The elbow of a welding robot has an opening in its side, through which fitters reach the cables. It must be closed against spatter and knocks, and must also bring in the cable conduit. From the elbow axis (x along the forearm, z up) and the robot's middle plane (y = 0), the housing's flat rim faces -y at y = -86. It follows a string round circles at (80, 156) R22, (122, 108) R22, (190, 102) R16, (207, 182) R18, (203, 271) R21 and (84, 266) R26, and is 13 mm wide. Its M5 threads are at (70, 279), (211, 283), (211, 151), (196, 96) and (66, 150). The conduit's flange is 68 mm square with four M4 screws on a 52 mm square, centred at (157, 140), and its spigot is 39.2 mm. The only load is the conduit's tug. 500 a year.

This is a shallow shell with local thick places, so sand-cast aluminium suits it. Pressed sheet would need a tool, and welded-on bosses for the conduit.

The shell follows the housing's outline, rises 22 mm and has 4 mm walls. Its edge goes up 8 mm and then slopes inward to a flat crown, which draws easily from the sand. The rim is about 10 mm wide, so it bears fully on the housing's 13.

Solid columns of 16 mm stand round the five screws. Their heads bear 15 mm below the crown's level, which leaves 7 mm under each and lets short M5 × 16 screws do.

The conduit's flange sits on a milled square in a shallow scoop of the crown. Its M4 threads would have too little hold in the thin shell, so a 13 mm boss behind each makes the metal 9 mm deep. A 40 mm bore takes the spigot.

With straight sides, the columns, the bosses and the thickening behind the flange would tear the sand as the pattern is drawn. They have 1.5° of draft: over its 18 mm, a column widens from 16 mm at the rim to 17 mm under the crown.

CAD program (FreeCAD, mm):

```python
"""Elbow cover."""

import math
import FreeCAD as App
import Part
from FreeCAD import Vector

X, Y, Z = Vector(1, 0, 0), Vector(0, 1, 0), Vector(0, 0, 1)
DRAFT = 1.5  # degrees, on the cover's outer edge and on all that stands up inside it
SLOPE = math.tan(math.radians(DRAFT))

ELBOW_COVER_Y = -86
ELBOW_COVER_H = 22
ELBOW_BOX = [(80, 156, 22), (122, 108, 22), (190, 102, 16), (207, 182, 18), (203, 271, 21), (84, 266, 26)]
ELBOW_CROWN = [*ELBOW_BOX[:4], (180, 247, 44), ELBOW_BOX[5]]  # the cover's bevel widens at its upper front screw
SCOOP_AT, SCOOP_R, SCOOP_DEPTH, ELBOW_FITTING = (305, 92), 192, 5, (157, 140)
WRIST_RIM = 10
COVER_RIM = 8
COVER_WALL = 4
COVER_BEVEL = 12


def band(circles, y, inset=0.0):
    """The outline at that y that a string takes round circles (x, z, r), anticlockwise in the side view."""
    circles = [(Vector(x, y, z), r - inset) for x, z, r in circles]
    normals = []
    for (a, ra), (b, rb) in zip(circles, circles[1:] + circles[:1]):
        way = b - a
        angle = math.atan2(way.z, way.x) - math.acos((ra - rb) / way.Length)
        normals.append(Vector(math.cos(angle), 0, math.sin(angle)))
    edges = []
    for k, (centre, r) in enumerate(circles):
        after, r_after = circles[(k + 1) % len(circles)]
        start, end = centre + normals[k - 1] * r, centre + normals[k] * r
        middle = centre + (normals[k - 1] + normals[k]).normalize() * r
        edges.append(Part.Arc(start, middle, end).toShape())
        edges.append(Part.LineSegment(end, after + normals[k] * r_after).toShape())
    return Part.Wire(edges)


def box_corners(x0, x1, y0, y1, r):
    return [(x0 + r, y0 + r, r), (x1 - r, y0 + r, r), (x1 - r, y1 - r, r), (x0 + r, y1 - r, r)]


def fitting_box(half, r):
    """A square with round corners about the fitting's centre."""
    x, z = ELBOW_FITTING
    return box_corners(x - half, x + half, z - half, z + half, r)


def column(diameter, low, high, at, seam=0):
    """A cast column along -y, of that diameter at its place and wider toward -y by its draft.
    seam: the angle at which its seam stands."""
    r = diameter / 2
    cone = Part.makeCone(r + low * SLOPE, r + high * SLOPE, high - low, Vector(0, 0, low))
    cone.rotate(Vector(0, 0, 0), Z, seam)
    cone.rotate(Vector(0, 0, 0), X, 90)
    cone.translate(at)
    return cone


def square(half):
    return [(x, y) for x in (-half, half) for y in (-half, half)]


FITTING_Y = ELBOW_COVER_Y - ELBOW_COVER_H + SCOOP_DEPTH
AT_ELBOW_FITTING = Vector(ELBOW_FITTING[0], FITTING_Y, ELBOW_FITTING[1])

# M5 screws, sunk in the cover
ELBOW_COVER_SCREWS = [(70, 279), (211, 283), (211, 151), (196, 96), (66, 150)]
COVER_SCREW_GRIP = 7
COVER_SCREW_CLEARANCE = 5.5
COVER_SCREW_COUNTERBORE = 10

# M4 screws, tapped right through the cover's wall
ELBOW_FITTING_SCREWS = [AT_ELBOW_FITTING + Vector(x, 0, z) for x, z in square(26)]
FITTING_SCREW_SIZE = 4
FITTING_SCREW_WALL = 9


def cover_body(circles, crown, wall=0):
    """A cover toward -y: a low rim, then a bevel up to its flat crown, which has an outline of its own. With a wall, the room in it."""
    if wall:
        levels = [(-15, WRIST_RIM - 0.6), (COVER_RIM - 3, WRIST_RIM + 0.1), (ELBOW_COVER_H - wall, COVER_BEVEL + 1.5)]
    else:
        levels = [(0, 0), (COVER_RIM, COVER_RIM * SLOPE), (ELBOW_COVER_H, COVER_BEVEL)]
    wires = [band(outline, ELBOW_COVER_Y - h, inset) for (h, inset), outline in zip(levels, (circles, circles, crown))]
    body = Part.makeLoft(wires, True, True)
    top = ELBOW_COVER_Y - levels[-1][0]
    rim = [e for e in body.Edges if abs(e.CenterOfMass.y - top) < 1e-4]
    return body.makeFillet(2.5 if wall else 6, rim)


def scoop(wall=0):
    crown = ELBOW_COVER_Y - ELBOW_COVER_H + wall
    return Part.makeCone(SCOOP_R + 14 + wall / 2, SCOOP_R - 14 + wall / 2, 2 * SCOOP_DEPTH,
                         Vector(SCOOP_AT[0], crown - SCOOP_DEPTH, SCOOP_AT[1]), Y)


def elbow_cover_room():
    room = cover_body(ELBOW_BOX, ELBOW_CROWN, COVER_WALL).cut(scoop(COVER_WALL))
    depth = COVER_WALL + 10.5  # of the thickening behind the flange, from 10 over its seat
    seat = fitting_box(39, 4)
    thickening = Part.makeLoft([band(seat, FITTING_Y - 10 + depth), band(seat, FITTING_Y - 10, -depth * SLOPE)], True, True)
    room = room.cut(thickening)
    room = room.cut([column(13, 0, FITTING_SCREW_WALL, p + Y * FITTING_SCREW_WALL) for p in ELBOW_FITTING_SCREWS])
    # the seams stand in the cover's outer wall
    return room.cut([column(16, -20, 25, Vector(x, ELBOW_COVER_Y, z), 180 if x < ELBOW_FITTING[0] else 0)
                     for x, z in ELBOW_COVER_SCREWS])


cover = cover_body(ELBOW_BOX, ELBOW_CROWN).cut(scoop())
cover = cover.cut(elbow_cover_room())

# the fitting's bore and its seat
cover = cover.cut(Part.makeCylinder(20, 13, AT_ELBOW_FITTING - Y, Y))
cover = cover.cut(Part.Face(band(fitting_box(34.5, 6), FITTING_Y)).extrude(Y * -10))

holes = []
for x, z in ELBOW_COVER_SCREWS:
    holes.append(Part.makeCylinder(COVER_SCREW_CLEARANCE / 2, ELBOW_COVER_H, Vector(x, ELBOW_COVER_Y, z), Y * -1))
    holes.append(Part.makeCylinder(COVER_SCREW_COUNTERBORE / 2, ELBOW_COVER_H - COVER_SCREW_GRIP,
                                   Vector(x, ELBOW_COVER_Y - COVER_SCREW_GRIP, z), Y * -1))
for p in ELBOW_FITTING_SCREWS:
    # Plain at the major diameter
    holes.append(Part.makeCylinder(FITTING_SCREW_SIZE / 2, FITTING_SCREW_WALL + 1, p, Y))
cover = cover.cut(holes)

result = cover.removeSplitter()
Part.show(result)
```
